- What it does: insulates the end turns of two motor phases that lie against each other, fed by an inverter with a 300 V DC link.
- Datum: the shaft axis. The end turns on both sides fill a ring from radius 54.3 to 79 mm.
- 24 lined slots of later-wound coils pass straight through, at 45, 55, 65 and 75 degrees and again every 60 degrees. Each liner reaches from radius 52 to 72 and widens from 6.1 to 9.6 mm.
- The second phase has six ways for leads, at 30 degrees and every 60 degrees. They start at radius 70.5, 14 mm wide, and each side flares by 28 degrees. Leads must still pass: at 150 degrees there are two, 5.5 and 5 thick, centred at radius 75.3 and 4.5 to either side of the way's middle, and at 30 degrees two more, 1.2 thick, on the way's middle at radius 74 and 75.6.
- Overlap past the end turns' edge, inside, outside and at the lead ways: at least 1 mm.
- The rotor, radius 50.3, and a housing ring, radius 81.25, pass by during assembly.
- It may take up to 0.7 mm along the axis.
- It goes on along the axis over the standing liners, then is impregnated. Class F heat.
- Yearly need: 4,000.

A flat sheet is enough, so it is die cut from varnished glass cloth, 0.5 thick. The cloth withstands class F heat and takes up the impregnating resin.

The ring runs from radius 52.5 to 80.5. That overlaps the end turns by 1.8 inside and 1.5 outside, and still clears the rotor by 2.2 and the housing ring by 0.75.

The openings for the 24 liners have the liners' own outline. They start at radius 52, inside the ring's edge, so they are open toward the axis. What remains within each group of four liners is three fingers 3 wide, and between the groups a tab 21 to 28 wide. All of them slide in between the standing liners.

At each lead way the sheet is cut back too, but less than the winding. Its cut starts at radius 72 and is 12.5 wide there. The cloth therefore stands out 1.4 to 1.5 from the winding's edge, while the leads still have their passage, the thickest one with 0.3 to spare.

CAD program (CadQuery, mm):

```python
"""Inner separator. Between the end turns of U and V, standing out past both, with fingers between the liners."""

from math import radians, tan
import cadquery as cq

SLOTS = 36
TOOTH_W = 3
SLOT_FROM = 52
SLOT_TO = 72
SLOT_R = 2
LINER_T = 0.3
WEDGE_T = 1.7
COIL_FROM = SLOT_FROM + LINER_T + WEDGE_T
TIER_R = (79, 79, 70.5)
SEPARATOR_T = 0.5
OVERHANG = 1.5
RECESS_W, RECESS_FLARE = 14, 28  # ways for the leads along the outside of tier V


def lean(height, angle):
    return height * tan(radians(angle))


def slot_side(r):
    """Half the slot's width at a radius: the teeth are parallel."""
    return lean(r, 180 / SLOTS) - TOOTH_W / 2


def slot_corners(start):
    side = [(start, slot_side(start)), (SLOT_TO, slot_side(SLOT_TO))]
    return [*side, *[(x, -y) for x, y in side[::-1]]]


def phase_slots(phase):
    return [360 / SLOTS * (k + 0.5) for k in range(SLOTS) if (k // 2 - 1) % 3 == phase]


def coil_gaps(phase):
    """The angles at which two coils of a phase lie side by side."""
    return [a + 180 / SLOTS for a in phase_slots(phase)[::2]]


def later_slots(phase):
    """The slots whose wires pass through this phase's tier."""
    return [a for later in range(phase + 1, 3) for a in phase_slots(later)]


def recess_corners(inset=0):
    """A way for the leads, over the slots of phase U."""
    floor, half, depth = TIER_R[2] + inset, RECESS_W / 2 - inset / 2, TIER_R[0] - TIER_R[2] + 2 * OVERHANG
    flare = half + lean(depth, RECESS_FLARE)
    return [(floor, -half), (floor + depth, -flare), (floor + depth, flare), (floor, half)]


recess = (
    cq.Workplane("XY")
    .polyline(recess_corners(OVERHANG))
    .close()
    .extrude(SEPARATOR_T)
    .edges("|Z and <X")
    .fillet(1)
)
slot = (
    cq.Workplane("XY")
    .polyline(slot_corners(SLOT_FROM))
    .close()
    .extrude(SEPARATOR_T)
    .edges("|Z and >X")
    .fillet(SLOT_R)
)

separator = (
    cq.Workplane("XY")
    .circle(TIER_R[0] + OVERHANG)
    .circle(COIL_FROM - OVERHANG)
    .extrude(SEPARATOR_T)
)
for angle in coil_gaps(0):
    separator = separator.cut(recess.rotate((0, 0, 0), (0, 0, 1), angle))
for angle in later_slots(0):
    separator = separator.cut(slot.rotate((0, 0, 0), (0, 0, 1), angle))

result = separator
```
